We need the bulkhead between the battery bay and the circuit boards of a small target drone. A pellet that gets into the bay should not reach the boards. Datum: the tube's axis, with this part's upper face at z = 0.
- The tube's bore is 69.8 mm square, its corners rounded to 2.8 mm. Ledges at z = 0 face downward in the two y walls, at x = ±19. Below each, a recess 11 mm wide at its bottom reaches y = ±36.2.
- Four standoffs at (±19, ±19) are pulled up by M3 screws and must press this part against the ledges.
- Two nuts at (-24.5, -26.5) and (-24.5, 30), and two posts at (-28.4, ±10.25), also press into it. All eight have 4.2 mm shanks.
- Supply leads, 3 mm thick, pass at (-31.4, ±18.2). A USB socket, 3.2 mm in x and 8.9 mm in y, hangs through at (-31.2, 27.5). The battery thermistor's small socket, wired from below, hangs through at (-31.6, -27).
- It is fitted from below. Yearly need: 300.

Galvanised DX51D, 1.5 mm thick, is soft enough for press-in hardware and needs no paint. At this thickness the part weighs about 53 g. It stays flat, so the laser cuts the whole outline and the eight 4.2 mm holes are drilled in a jig.

The body is 69.4 mm square, 0.2 mm clear of the bore on each side. Four tabs, 10 mm wide, stretch it to 72 mm across the y walls. They rise in the recesses and catch the ledges by 1.1 mm, so the standoffs' pull holds the deck with no screws of its own.

At the -x side both corners are cut away beyond x = -29.2 and |y| = 15. That passes the leads with 0.7 mm to spare and the USB socket with 0.4 mm. The strip left between the cuts carries the two posts. The cuts are the weak spot: each leaves a gap 5.7 mm wide that a pellet could pass.

The model, in build123d:

```python
"""Deck. Here z = 0 is its lower face; the brief's datum, the upper face, is at z = 1.5."""

from build123d import *

CORE = 76.2
CORE_WALL = 3.2
SPACER_PITCH = 38
DECK_T, DECK_PLAY, DECK_R, DECK_CUT = 1.5, 0.2, 3, (-29.2, 15)
DECK_TAB_W = 10
LEDGE = 1.3
STANDOFF_D = 4.2
POST_PLACES = [(-24.5, -26.5), (-24.5, 30)]
XT60_AT = (-28.4, 0)
XT60_SCREWS = 20.5
CORE_INSIDE = CORE - 2 * CORE_WALL


def spacer_places():
    return GridLocations(SPACER_PITCH, SPACER_PITCH, 2, 2)


def socket_post_places():
    return Locations([(XT60_AT[0], XT60_AT[1] + side * XT60_SCREWS / 2) for side in (-1, 1)])


def clinch_holes():
    return [*spacer_places(), *Locations(POST_PLACES), *socket_post_places()]


def deck_blank():
    """Two corners are cut away for the power leads, the USB socket and the thermistor's socket"""
    side = CORE_INSIDE - 2 * DECK_PLAY
    with BuildSketch() as blank:
        Rectangle(side, side)
        with Locations([(DECK_CUT[0] - side / 2, way * (DECK_CUT[1] + side / 2)) for way in (-1, 1)]):
            Rectangle(side, side, mode=Mode.SUBTRACT)
        fillet([v for v in blank.vertices() if v.X > 0], DECK_R)
        fillet([v for v in blank.vertices() if v.X < 0], DECK_T)
        with GridLocations(SPACER_PITCH, 0, 2, 1):
            RectangleRounded(DECK_TAB_W, side + 2 * LEDGE, DECK_T / 2)
    return blank.sketch


with BuildPart() as deck:
    extrude(deck_blank(), amount=DECK_T)
    with Locations(clinch_holes()):
        Hole(STANDOFF_D / 2)

result = deck.part
```
